A drone's control receiver has two thin wire aerials, each 0.9 mm thick, of which the last 31 mm is the working end. Each needs a light support that holds it up and away from the body.

- It stands in a 3.1 mm socket in the body, 3.5 mm deep, and is glued there.
- The working end must begin at least 30 mm outside the body, to be above the propellers.
- The wire is pushed in from below and stops 2 mm short of the top.
- A soft cap with a 2.4 mm hole, 8 mm deep, stretches over the upper end.
- The support must not screen radio waves, and should flex in a crash.
- 600 a year, two to each craft.

Metal would screen the wire and carbon would too, so this is nylon, PA6, sawn from stock tube. Both ends are then deburred, inside and out, so that nothing catches the wire or cuts the cap, and the lowest 3.5 mm is roughened with abrasive paper, as glue holds poorly on smooth nylon.

An outside diameter of 2.8 mm leaves 0.3 mm for glue in the socket and stretches the cap's hole by 0.4 mm, enough to grip. The wall is 0.6 mm, which gives a bore of 1.6 mm, so the 0.9 mm wire slides up without buckling.

The length adds up from the needs: 3.5 mm in the socket, 33 mm of stand-off, 31 mm of working aerial and 2 mm spare at the top make 69.5 mm.

CAD program (build123d, mm):

```python
"""Aerial tube."""

from build123d import *

TUBE_D = 2.8
TUBE_WALL = 0.6
TUBE_L = 69.5

with BuildPart() as tube:
    with BuildSketch():
        Circle(TUBE_D / 2)
        Circle(TUBE_D / 2 - TUBE_WALL, mode=Mode.SUBTRACT)
    extrude(amount=TUBE_L)

result = tube.part
```
